- Upright column of a folding drum stool. The seat's screw spindle moves inside it and the legs hang on it. Datum: its top end, measured downward.
- A head with a 25.6 mm socket, 16 mm deep, is fixed for good over the top.
- A leg collar with a 25.6 mm bore is fixed for good from 37.6 to 61.6 mm.
- A sliding collar with a 25.8 mm bore must stop with its lower face at 250.3 mm, and slides up 114 mm from there. It lands on the 8 mm head of an M4 × 5 pan-head screw, removable for service.
- Inside run a 20.8 mm guide bush and a 20 mm steel ring, down to 150 mm. They are fitted from below.
- Load: 1,100 N down with 99 N·m of bending between head and leg collar.
- Sweat and damp; visible.
- 20,000 a year.

The bush sets the bore and the collars set the outside, which leads to a 25.4 × 2.2 mm cold-drawn tube in S355. Its bore of 21 mm gives the bush 0.1 mm a side, so I buy the tube by its bore, not its wall. Bending gives 99,000 N·mm / 857 mm³ = 116 MPa, and the weight adds 7 MPa.

The stop screw's centre has to lie half a head below the collar's face, at 254.3 mm. I end the tube at 261 mm, which leaves 6.7 mm of metal below that centre. The M4 hole goes through one wall only. Three turns of thread are enough there, because the screw only catches the sliding collar and doesn't carry the player.

The tube is sawn, drilled, tapped, tumbled and polished. The head and the leg collar are then brazed on with copper, and all three are chromed together: braze doesn't wet chrome, and its heat would ruin the plating. Both ends stay open, so the plating baths drain.

CAD program (FreeCAD, mm):

```python
"""Tube. z = 0 is its lower end and z points up, so the brief's datum, the top end, is at z = 261.

The sizes that end in _Z are heights above the floor.
"""

from math import cos, radians, sin

import FreeCAD as App
import Part
from FreeCAD import Vector


def polar(length, angle):
    return Vector(length * cos(radians(angle)), length * sin(radians(angle)), 0)


TUBE_D, TUBE_Z = 25.4, 47
TUBE_WALL = 2.2  # cold-drawn to EN 10305-2 and bought by its bore, 21 +-0.15 with no bead
LOWER_L = 25
LOWER_Z = 72
LINER_RIM = 1.5
LINER_WAIST = LOWER_L + 0.5
STOP_D = 4
STOP_HEAD = 8
STOP_ANGLE = 200
STOP_Z = LOWER_Z - LINER_WAIST / 2 - LINER_RIM - STOP_HEAD / 2
HEAD_Z = 292
HEAD_SOCKET = 16
TUBE_TOP = HEAD_Z + HEAD_SOCKET

stop_hole = Part.makeCylinder(
    STOP_D / 2, TUBE_D, Vector(0, 0, STOP_Z - TUBE_Z), polar(1, STOP_ANGLE)
)

outside = Part.makeCylinder(TUBE_D / 2, TUBE_TOP - TUBE_Z)
bore = Part.makeCylinder(TUBE_D / 2 - TUBE_WALL, TUBE_TOP - TUBE_Z)
tube = outside.cut(bore).cut(stop_hole)

result = tube
Part.show(result)
```
